The column is the spine of a 1.6 m reception robot: screen, chest, arms and head hang on it. Heights are from its foot, x is left, y is back.

- Foot: stands in a socket of 41.1 bore, 150 deep, with a 32 mm bar inside it. Two M8 screws at 90 and 132, and a countersunk M3 at 111, enter the bar from +x.
- Top: a cap of 40.3 bore comes down over it, from 1,210 to 1,184.
- Rings of 40.6 bore slide down it. M5 cone-point screws from +y hold them at 415, 441 and 831; an M3 screw from +y holds a sleeve at 1,112.
- Bolt sleeves of 8 diameter cross it along x at 1,010 and 1,040, along y at 1,195.
- 3 mm leads run inside and leave through 18 mm grommets at 191 (+y) and 1,025 (−y).
- Load: 75 N level, from any side, at 1,540.
- Indoors, 40 a year.

Everything round the column has a bore just over 40, and the bar inside needs more than 32. A stock tube of 40 × 3 in 6061-T6 fits both, so it is only sawn to 1,210, drilled in a jig and anodised.

The weakest place is the lower lead opening. There the load gives 75 × 1,349 = 101 N m. With the 18 mm hole taken out, about 1,840 mm³ of section modulus remain: 55 MPa, well under the alloy's yield of some 240.

The sleeves get holes of 8.2 through both walls, the M8 screws 9.0 through one. For the cone points there are 90° countersinks, 4.5 wide over a 2.5 hole, so each ring finds its height and its angle by itself. The M3 at 1,112 is tapped into the 3 mm wall. The countersink at 111 is 0.3 deeper than flush, because that screw's head has to slide into the socket.

The part in CadQuery (millimetres):

```python
"""Column, with z = 0 at its foot. The heights below count from the floor, SOCKET_Z = 24 lower, save those of SOCKET_BOLTS and CORE_SCREW."""

import cadquery as cq

CLEAR = {2.5: 2.9, 3: 3.4, 4: 4.5, 5: 5.5, 6: 6.6, 8: 9.0}
CSK_D = {3: 6.72, 4: 8.96}  # heads of ISO 10642
PLATE_Z, PLATE_T = 8, 10
PLATE_TOP = PLATE_Z + PLATE_T
FLANGE_T = 6
SOCKET_Z = PLATE_TOP + FLANGE_T
SOCKET_BOLTS = (90, 132)  # above the column's foot
CORE_SCREW = 111
CORE_SCREW_SUNK = 0.3
COLUMN_D, COLUMN_WALL, COLUMN_TOP = 40, 3, 1234
COLUMN_WINDOW, COLUMN_WINDOW_Z = 18, 215
BOLT_SLEEVE_HOLE = 8.2
KNEE_Z = 452
KNEE_FORMERS = (KNEE_Z - 13, KNEE_Z + 13)
HIP_FORMER = 855
FORMERS = (*KNEE_FORMERS, HIP_FORMER)
DIMPLE = (2.5, 4.5)
SLEEVE_SCREW = 1136
CHEEK_BOLTS = (1034, 1064)
CAP_BOLT = 1219

# workplanes touching the column's sides, with their origins at floor level
right = cq.Workplane("YZ", origin=(COLUMN_D / 2, 0, -SOCKET_Z))
back = cq.Workplane("ZX", origin=(0, COLUMN_D / 2, -SOCKET_Z))  # local x runs up the column
front = cq.Workplane("XZ", origin=(0, -COLUMN_D / 2, -SOCKET_Z))

column = (
    cq.Workplane("XY")
    .circle(COLUMN_D / 2)
    .circle(COLUMN_D / 2 - COLUMN_WALL)
    .extrude(COLUMN_TOP - SOCKET_Z)
)

# right through, for the bolts' sleeves
column = (
    column.copyWorkplane(right)
    .pushPoints([(0, z) for z in CHEEK_BOLTS])
    .hole(BOLT_SLEEVE_HOLE)
    .copyWorkplane(back)
    .pushPoints([(CAP_BOLT, 0)])
    .hole(BOLT_SLEEVE_HOLE)
)

# through one wall
column = (
    column.copyWorkplane(back)
    .pushPoints([(COLUMN_WINDOW_Z, 0)])
    .hole(COLUMN_WINDOW, COLUMN_D / 2)
    .copyWorkplane(front)
    .pushPoints([(0, sum(CHEEK_BOLTS) / 2)])
    .hole(COLUMN_WINDOW, COLUMN_D / 2)
    .copyWorkplane(right)
    .pushPoints([(0, SOCKET_Z + z) for z in SOCKET_BOLTS])
    .hole(CLEAR[8], COLUMN_D / 2)
    .copyWorkplane(back)
    .pushPoints([(SLEEVE_SCREW, 0)])
    .hole(3, COLUMN_D / 2)  # M3
)

# dimples for the formers' screws
column = (
    column.copyWorkplane(back)
    .pushPoints([(z, 0) for z in FORMERS])
    .cskHole(DIMPLE[0], DIMPLE[1], 90, depth=COLUMN_D / 2)
)

# core screw, its head sunk below the surface
column = (
    column.copyWorkplane(right)
    .pushPoints([(0, SOCKET_Z + CORE_SCREW)])
    .cskHole(CLEAR[3], CSK_D[3] + 2 * CORE_SCREW_SUNK, 90, depth=8)
)

result = column
```
